The last piece on a glider's tail is the nut that holds its propeller, and it also has to close the hub smoothly for the flow. The hub is 50 mm across with a flat rear face; take that face as datum. The shaft's M10 right-hand thread reaches 23 mm behind it. Running ahead, the shaft turns anticlockwise seen from astern, with 2 N m at most; the torque goes through a pin in the hub, so this part only clamps. The crew takes it off on deck with wet hands and simple tools. It sits in sea water for 60 days, down to 11,000 m, next to a stainless shaft. Nothing stands behind it. Four are needed each year.

Since a pin carries the torque, the nut can be plastic. Acetal turns cleanly, doesn't corrode against the stainless shaft and needs no coating.

The front is 50 mm across like the hub and stays so for 12 mm. A 68 mm arc then brings it down to a 10 mm tip, 60 mm behind the hub. The M10 thread is 26 mm deep, 3 more than the shaft's end needs, so the nut seats on the hub before the shaft bottoms. Engagement of about two diameters makes up for the soft thread. The shaft's direction tightens it when running ahead.

A 5 mm cross hole 40 mm from the front takes a tommy bar, so no flats disturb the outline. It lies 7 mm behind the end of the core drilling and leaves the thread whole.

The model, in CadQuery:

```python
"""Spinner."""

import cadquery as cq

PITCH = {3: 0.5, 4: 0.7, 5: 0.8, 6: 1, 8: 1.25, 10: 1.5}
HUB_D = 50
SPINNER_L = 60
SPINNER_THREAD = 26


def tapped(d, depth):
    """A blind metric thread; the core hole goes three pitches deeper."""
    pitch = PITCH[d]
    core_d = round(d - pitch + 0.001, 1)
    core = cq.Workplane("XY").circle(core_d / 2).extrude(depth + 3 * pitch)
    return cq.Workplane("XY").circle(d / 2).extrude(depth).union(core)


def make_spinner():
    """The propeller's nut; a tommy bar turns it."""
    body = (
        cq.Workplane("XZ")
        .moveTo(0, 0)
        .lineTo(HUB_D / 2, 0)
        .lineTo(HUB_D / 2, 12)
        .radiusArc((10 / 2, SPINNER_L), -68)
        .lineTo(0, SPINNER_L)
        .close()
        .revolve(360, (0, 0, 0), (0, 1, 0))
    )
    bar_hole = cq.Workplane("YZ", origin=(0, 0, 40)).circle(5 / 2).extrude(HUB_D / 2, both=True)
    return body.cut(tapped(10, SPINNER_THREAD)).cut(bar_hole)


result = make_spinner()
```
